Each wing of an 85 m/s quadcopter ends at a motor, and the motor's screw heads stand bare in the airflow. We need a fairing over them: four per aircraft, 1,200 a year.

The datum is the motor's axis, at the top face of its mounting plate. The plate is 33 mm across. Four M3 button heads, 5.7 mm wide and 1.65 mm high, lie on a 19 mm circle, at 45° to the span. Thrust pushes the plate up with 14 N, mainly against the wing.

The wing is 14 mm thick. It ends in a hollow curve of 85 mm radius, 17 mm inboard of the axis at its underside and about 10 mm at its leading edge, 35 mm up. From there a spigot, 11.9 mm thick, reaches 6 mm further out. The fairing goes on along the span. It must last outdoors in sun.

The fairing is a hollow ogive, 33 mm across to lie flush with the plate, and 37.5 mm high. It includes the last stretch of wing with a 3 mm blend, so the joint falls on plain wing along the blend's edge and not in the corner.

ASA suits the sun. The pod prints standing on its rim in 0.2 mm layers, with a 1 mm wall of two beads.

Inside, a socket takes the wing's spigot with 0.15 mm clearance a side, for solvent cement. Thrust presses the plate on the rim, so the bond takes a share of it, but the plate can carry the motor without the pod.

The floor is 0.9 mm thick. Its mouth is 21 x 20 mm, because the screw heads reach 6.7 + 2.85 = 9.6 mm from the axis. That leaves 0.9 mm along the span, where the pod's position varies with the bond, and 0.4 mm across it.

The part in CadQuery (millimetres):

```python
"""Motor pod. The +x pod, with the blend into its wing. It is a fairing over the motor's screws, bonded on the wing's spigot; the frame carries the motor.

The origin is on the aircraft's axis, at the height of its fin tips; x runs out along the span and z up. The brief's datum, on the motor's axis at the top of its plate, is at x = 140, z = 151.5."""

import math
import cadquery as cq

TUBE_R = 44
TAIL_SEAM = 151.5
MOTOR_R = 140
WING_HALF = 7
WING_ROOT, WING_TIP = 36, 134.5
WING_APEX = 251.5  # where the leading edge meets the tube
SWEEP = 37
CREASE_ROOT, CREASE_TIP = 176, 165  # full thickness lies behind these heights
EDGE_LAND, TRAILING_LAND = 1.5, 1.2
SKIN = 0.9
WING_FLOOR = 0.9
POD_R, POD_BLEND = 16.5, 3
POD = [(POD_R, 150), (16.1, 160), (15.1, 166), (13.7, 171.5), (11.7, 177), (8.9, 182), (5.6, 186), (0, 189)]
POD_JOINT, POD_JOINT_ARC = 123, 85  # with its pods the body would not fit the printer's bed: they part flush, along the edge of the blend
POD_LAP = 6
LAP_PLAY = 0.15
POD_WALL, POD_MOUTH = 1, (21, 20)  # the mouth takes the heads of the motor's screws, with more play along the span
TIP_SCREW_R = 116


def inside(profile, wall):
    """A profile moved in by one wall, at the same heights."""
    slopes = [(profile[max(k - 1, 0)], profile[min(k + 1, len(profile) - 1)]) for k in range(len(profile))]
    return [(r - wall * math.hypot(1, (b[0] - a[0]) / (b[1] - a[1])), z) for (r, z), (a, b) in zip(profile, slopes)]


def ogive(profile, last, straight_to=None):
    """A solid of revolution on the motor's axis that leaves its first point parallel to the axis, after a straight length if there is one."""
    r0, z0 = profile[0]
    foot = [(0, z0)] if straight_to is None else [(0, straight_to), (r0, straight_to)]
    return (
        cq.Workplane("XZ", origin=(MOTOR_R, 0, 0))
        .polyline([*foot, (r0, z0)])
        .spline(profile[1:], tangents=[(0, 1), last], includeCurrent=True)
        .close()
        .revolve(360, (0, 0, 0), (0, 1, 0))
    )


def aerofoil(r, base, crease, edge, half, land=EDGE_LAND):
    """A section across a wing at radius r: parallel from base to crease, then two curves that close on a narrow land."""
    bend = crease + 0.45 * (edge - crease)
    return (
        cq.Workplane("YZ", origin=(r, 0, 0))
        .moveTo(-half, crease)
        .lineTo(-half, base)
        .lineTo(half, base)
        .lineTo(half, crease)
        .bezier([(half, bend), (land / 2, edge)], includeCurrent=True)
        .lineTo(-land / 2, edge)
        .bezier([(-half, bend), (-half, crease)], includeCurrent=True)
        .close()
        .val()
    )


def wing_section(r, base=TAIL_SEAM, skin=0.0):
    """The section of the +x wing at radius r, or of the room that lies inside a skin of it; a negative skin gives play round it."""
    edge = WING_APEX - (r - TUBE_R) * math.tan(math.radians(SWEEP))
    crease = CREASE_ROOT + (CREASE_TIP - CREASE_ROOT) * (r - WING_ROOT) / (WING_TIP - WING_ROOT)
    solid_edge = skin * max((edge - crease) / 11, 2)
    return aerofoil(r, base, crease, edge - solid_edge, WING_HALF - skin, TRAILING_LAND if skin > 0 else EDGE_LAND - 2 * skin)


def wing(r0, r1, base=TAIL_SEAM, skin=0.0):
    return cq.Workplane(obj=cq.Solid.makeLoft([wing_section(r, base, skin) for r in (r0, r1)], True))


def past_joint(out=0.0):
    """All that lies beyond the curved face in which the +x wing meets its pod, or beyond one so much further out."""
    return (
        cq.Workplane("XZ", origin=(POD_JOINT + POD_JOINT_ARC, 0, TAIL_SEAM))
        .circle(POD_JOINT_ARC - out)
        .extrude(1.5 * POD_R, both=True)
    )


def wing_end(skin, start, end, base=TAIL_SEAM):
    """What lies inside a skin of the +x wing, from start to end past the pod's joint."""
    return wing(TIP_SCREW_R, MOTOR_R, base, skin).intersect(past_joint(start)).cut(past_joint(end))


def above(z):
    """The space round the pod above height z."""
    return cq.Workplane("XY", origin=(MOTOR_R, 0, z)).box(100, 100, 100, centered=(True, True, False))


base, tip = TAIL_SEAM - 10, POD[-1][1]
mouth = (
    cq.Workplane("XY", origin=(MOTOR_R, 0, TAIL_SEAM))
    .box(*POD_MOUTH, 2 * WING_FLOOR, centered=(True, True, False))
    .edges("|Z")
    .fillet(3)
)
room = (
    ogive([*inside(POD, POD_WALL)[:-2], (0, tip - 1.4 * POD_WALL)], last=(-1, 0.8))
    .intersect(above(TAIL_SEAM + WING_FLOOR))
    .cut(wing_end(-LAP_PLAY, -1, POD_LAP))
    .union(wing_end(SKIN, -2, POD_LAP + 1, base))
    .union(mouth)
)


def in_blend(edge):
    """Whether an edge lies where the wing runs into the pod."""
    p = edge.positionAt(0.5)
    return MOTOR_R - POD_R - 1 < p.x < WING_TIP and p.z > base + 1


pod = (
    ogive(POD, last=(-1, 0.25), straight_to=base)
    .union(wing(WING_ROOT, WING_TIP, base))
    .edges()
    .filter(in_blend)
    .fillet(POD_BLEND)
    .intersect(above(TAIL_SEAM))
    .intersect(past_joint())
    .cut(room)
)

result = pod
```
